- Second reduction in a toy gear motor, running loose on the output gear's sleeve.
- Datum: the gear's inner end, z = 0, on the sleeve's axis.
- Sleeve: 5.73 mm at z = 0, growing evenly to 5.84 at z = 6.3. It turns the same way at a fifth of this gear's speed.
- Driven at 3:1 by a 12-tooth pinion, module 0.5, 20°, shifted +0.3, 12 mm away, z = -0.6 to 3.4.
- Drives a 30-tooth wheel of the same module, unshifted, at 5:3, also 12 mm away, z = 3.5 to 6.0.
- Stops: a fixed rib 0.2 to 0.3 mm below z = 0, touching from 4 mm radius outward; the output gear's face at z = 6.5.
- The case leaves a radius of 9.9 mm.
- Up to 0.035 N m when the car's wheel is blocked; about 1,000 rpm running.
- Needed: 100,000 a year.

The ratios fix the teeth: 36 on the wheel and 18 on the pinion, each making 12 mm between axes with its partner. The driving pinion is shifted by +0.3, so my wheel takes -0.3. Its tips then reach 9.4 mm, half a millimetre inside the case.

At stall the small teeth carry 0.035 N m / 4.5 mm = 7.8 N over the partner's 2.5 mm of face. That is about 7.8 / (2.5 × 0.5 × 0.31) = 20 MPa at the root, fine for acetal, which also runs with little grease.

The bore follows the sleeve's taper, from 5.88 to 5.99, so the play is 0.15 all along and the core still draws. Under the small teeth almost 0.9 mm of wall remains.

The wheel is 3.2 wide and the pinion 3.1, ending 0.2 short of the output gear. The wheel's flat face may run on the case's rib, so the gate sits in a dimple 0.5 deep. All teeth lie in one half of the mould and can't be offset by its joint.

The part in build123d (millimetres):

```python
"""Idler gear. Second stage: it turns loose on the output gear's sleeve."""

import math
from build123d import *

DRAFT = 1
MODULE, PRESSURE_ANGLE, BACKLASH, SHIFT = 0.5, 20, 0.08, 0.3
PINION_ADDENDUM = 1
WHEEL_ADDENDUM = 1.05
WHEEL_TEETH = 36
IDLER_TEETH = 18
IDLER_BORE = 5.88
IDLER_X = (0, 3.2, 6.3)
GATE_POCKET = 1.8
GATE_SINK = 0.5
GATE_R = 5.2
BASE = (Align.CENTER, Align.CENTER, Align.MIN)
Z = Vector(0, 0, 1)


def slope(degrees):
    return math.tan(math.radians(degrees))


def tapered(places, d, start, end, draft=DRAFT / 2):
    """Round bosses or core pins of diameter d at height end, growing toward height start."""
    with BuildPart() as part:
        with Locations(*[(x, y, min(start, end)) for x, y in places]):
            radii = (d / 2 + abs(end - start) * slope(draft), d / 2)
            Cone(*(radii if start < end else radii[::-1]), abs(end - start), align=BASE)
    return part.part


def half_tooth(count, shift, radius):
    """Half the angle, in radians, that an involute tooth takes at that radius."""
    pressure, pitch = math.radians(PRESSURE_ANGLE), MODULE * count / 2
    involute = lambda a: math.tan(a) - a
    thickness = MODULE * (math.pi / 2 + 2 * shift * math.tan(pressure)) - BACKLASH / 2
    return thickness / (2 * pitch) + involute(pressure) - involute(math.acos(min(base_radius(count) / radius, 1)))


def base_radius(count):
    return MODULE * count / 2 * math.cos(math.radians(PRESSURE_ANGLE))


def teeth(count, z, addendum, shift=0.0, gap_on_x=False):
    """The outline of an involute gear at height z, each flank an arc through three of its points."""
    pitch = MODULE * count / 2
    tip, root = pitch + MODULE * (addendum + shift), pitch - MODULE * (1.25 - shift)
    start = max(base_radius(count), root)
    flank = [start, (2 * start + tip) / 3, tip]
    point = lambda r, side: Vector(r, 0).rotate(Axis.Z, side * math.degrees(half_tooth(count, shift, r)))
    with BuildSketch() as tooth:
        with BuildLine():
            ThreePointArc(*[point(r, -1) for r in flank])
            Line(point(tip, -1), point(tip, 1))
            ThreePointArc(*[point(r, 1) for r in flank[::-1]])
            Polyline(point(start, 1), point(root - MODULE, 1), point(root - MODULE, -1), point(start, -1))
        make_face()
    with BuildSketch(Plane.XY.offset(z)) as sketch:
        Circle(root)
        with PolarLocations(0, count, 180 / count * gap_on_x):
            add(tooth.sketch)
    return sketch.sketch


def gate_pocket(radius, z):
    """A dimple in the underside at height z."""
    return Cylinder(GATE_POCKET / 2, GATE_SINK, align=BASE, mode=Mode.PRIVATE).moved(Pos(radius, 0, z))


with BuildPart() as part:
    extrude(teeth(WHEEL_TEETH, IDLER_X[0], WHEEL_ADDENDUM, -SHIFT, True), IDLER_X[1] - IDLER_X[0], dir=Z)
    extrude(teeth(IDLER_TEETH, IDLER_X[1], PINION_ADDENDUM, 0, True), IDLER_X[2] - IDLER_X[1], dir=Z)
    add(tapered([(0, 0)], IDLER_BORE, IDLER_X[2], IDLER_X[0]), mode=Mode.SUBTRACT)
    add(gate_pocket(GATE_R, IDLER_X[0]), mode=Mode.SUBTRACT)

result = part.part
```
